- Two drive chains run side by side round one axle line under a field vehicle. They need a cover against mud and stones that comes off downward.
- Datum: the axle line, at the vehicle's middle.
- The chains sweep a radius of 83 mm about the axle and rise to motors above.
- Two steel end plates stand across the axle, with outer faces 80 mm left and right. Their edges are round below, at a radius of 88 mm, and upright above, 176 mm apart.
- Mounting plates lie 202 mm over the axle with flat undersides. They have M6 threads 60 mm left and right, 112 mm fore and aft, and reach 121 mm fore and aft.
- The front and the rear axle each get such a cover. Round the front one hangs a box that unbolts downward. Its floor lies 45 mm under the axle and has a window for the cover, 166 mm left to right and 170 mm fore and aft.
- The axle is 325 mm above the ground, and 200 mm must stay clear.
- It carries no load but knocks.
- 200 a year; no money for a press tool.

The end plates already give the shape of a trough, so one sheet can wrap round them. I roll 1.5 mm DC01, a soft sheet that takes the curve and the folds, to an inside radius of 88.2 mm. That is 0.2 mm more than the plates and leaves about 5 mm to the chains.

The walls run straight up and fold outward, with a 2 mm inside radius, into flanges that lie under the mounting plates. Four 6.6 mm holes take the M6 screws from below, so the cover comes off downward without touching chain or motors. It is 292 mm high, so the vehicle has to be raised by about 60 mm for that. It is 160 mm long and ends level with the plates' outer faces. That leaves 3 mm at each end in the front box's window, but the flanges are 242 mm across and don't pass it: at the front axle the box has to come off before the cover.

Its lowest point is 89.7 mm under the axle, which leaves 235 mm to the ground. The joint at the plates is a close gap, not a seal: it keeps out mud and stones, but not standing water.

The model, in FreeCAD:

```python
"""Chain case."""

import math

import FreeCAD as App
import Part
from FreeCAD import Vector

WHEEL_R = 325
SIDES = (-1, 1)
RAIL = 30
RAIL_Z = 560
RAIL_UNDER = RAIL_Z - RAIL / 2
DRIVE_LUG_T = 12
TOP_PLATE_T = 6
TOP_EAR_W = 242
TOP_PLATE_Z = RAIL_UNDER - DRIVE_LUG_T - TOP_PLATE_T - WHEEL_R
MOTOR_PLATE_R = 88
MOTOR_FACE_X = 80
CASE_T, CASE_BEND, CASE_PLAY, CASE_SCREW = 1.5, 2, 0.2, (60, 112)
CLEAR = {3: 3.4, 4: 4.5, 5: 5.5, 6: 6.6, 8: 9, 10: 11}


def grid(a, b):
    return [(i * a / 2, j * b / 2) for j in SIDES for i in SIDES]


t, r = CASE_T, MOTOR_PLATE_R + CASE_PLAY
tip = TOP_EAR_W / 2
bend_y, bend_z = r + t + CASE_BEND, TOP_PLATE_Z - t - CASE_BEND


def point(y, z):
    return Vector(-MOTOR_FACE_X, y, z)


def skin(radius):
    """One face line of the folded sheet, from ear tip to ear tip, with the bends' radius on that face."""
    wall, top = bend_y - radius, bend_z + radius
    k = radius * math.sqrt(0.5)
    left, right = [
        [
            Part.LineSegment(point(s * wall, 0), point(s * wall, bend_z)).toShape(),
            Part.Arc(point(s * wall, bend_z), point(s * (bend_y - k), bend_z + k), point(s * bend_y, top)).toShape(),
            Part.LineSegment(point(s * bend_y, top), point(s * tip, top)).toShape(),
        ]
        for s in SIDES
    ]
    bottom = Part.Arc(point(-wall, 0), point(0, -wall), point(wall, 0)).toShape()
    return left[::-1] + [bottom] + right


left_end, right_end = [
    Part.LineSegment(point(s * tip, TOP_PLATE_Z - t), point(s * tip, TOP_PLATE_Z)).toShape() for s in SIDES
]
outline = Part.Wire(skin(CASE_BEND + t) + [right_end] + skin(CASE_BEND)[::-1] + [left_end])
case = Part.Face(outline).extrude(Vector(2 * MOTOR_FACE_X, 0, 0))

holes = [
    Part.makeCylinder(CLEAR[6] / 2, t + 2, Vector(x, y, TOP_PLATE_Z - t - 1))
    for x, y in grid(2 * CASE_SCREW[0], 2 * CASE_SCREW[1])
]
case = case.cut(holes)

result = case
Part.show(result)
```
